Heater current enters a vacuum furnace through its double wall. This part is the passage, and it carries an insulating sleeve. Radii are from the chamber's axis.
- Inner wall: radius 610 to 618, vacuum inside. Outer wall: 638 to 642. Water at 3 bar between them. Both walls are 304L and are welded to this part.
- The ceramic sleeve's flange, 60 in diameter, seats at radius 690. Its shank is 39 in diameter and reaches 45 inward.
- An O-ring 44 × 3 seals under that flange.
- Three M8 screws on a 74 circle clamp the sleeve and reach 11 mm into this part.
- The chamber goes from high vacuum to 1.1 bar over atmosphere.
- The next passage is 152 away. 72 a year.

Both walls are 304L, so the boss is too, and the welds need no special filler. It is a turned cylinder, 90 in diameter and 84 long, from the seat at radius 690 to radius 606. That leaves it standing slightly inside the inner wall, where the vacuum seam is welded.

The 40 mm bore gives the ceramic shank 0.5 mm all round. The shank ends 39 mm short of the hot end, inside metal that the water cools.

The O-ring groove is in the seat, 2.34 deep, which squeezes the 3 mm cord by 22%. At 51.9 across, it stays under the 60 mm flange. The 90 mm diameter leaves 4 mm of metal outside the M8 holes. Those are blind, 16 deep, so no thread opens a path into water or vacuum. The groove is turned with the seat, and the threads are cut on the mill.

The model, in OpenSCAD:

```openscad
// Feed boss. z = 0 is the seat, at radius 690 from the chamber's axis; z points outward.

$fn = 96;

BORE_R = 610;
GROOVE_WIDE = 1.25;  // O-ring grooves, in cords
GROOVE_DEEP = 0.78;
STRETCH = 0.2;  // an O-ring grips the inner wall of its groove, toward which the air presses it
FEED_R = 690;
FEED_D = 90;
FEED_BORE = 40;
FEED_PCD = 74;
FEED_SEAL = [44, 3];  // diameter, cord
FEED_TAP = 16;
FEED_SCREWS = 3;
eps = 0.01;

length = FEED_R - BORE_R + 4;

module ring(inner, outer, start, end) {
    translate([0, 0, start])
        linear_extrude(end - start)
            difference() {
                circle(outer);
                circle(inner);
            }
}

// Cuts down from z = 0.
module seal_groove(seal, cord) {
    inner = seal / 2 + STRETCH;
    ring(inner, inner + GROOVE_WIDE * cord, -GROOVE_DEEP * cord, eps);
}

// Holes on a bolt circle, down from z = 0; the first is half a pitch from the x axis.
module holes(d, pcd, n, depth) {
    for (k = [0 : n - 1])
        rotate([0, 0, (180 + 360 * k) / n])
            translate([pcd / 2, 0, -depth])
                cylinder(d = d, h = depth + eps);
}

difference() {
    translate([0, 0, -length])
        cylinder(d = FEED_D, h = length);
    translate([0, 0, -length - eps])
        cylinder(d = FEED_BORE, h = length + 2 * eps);
    seal_groove(FEED_SEAL[0], FEED_SEAL[1]);
    holes(8, FEED_PCD, FEED_SCREWS, FEED_TAP);
}
```
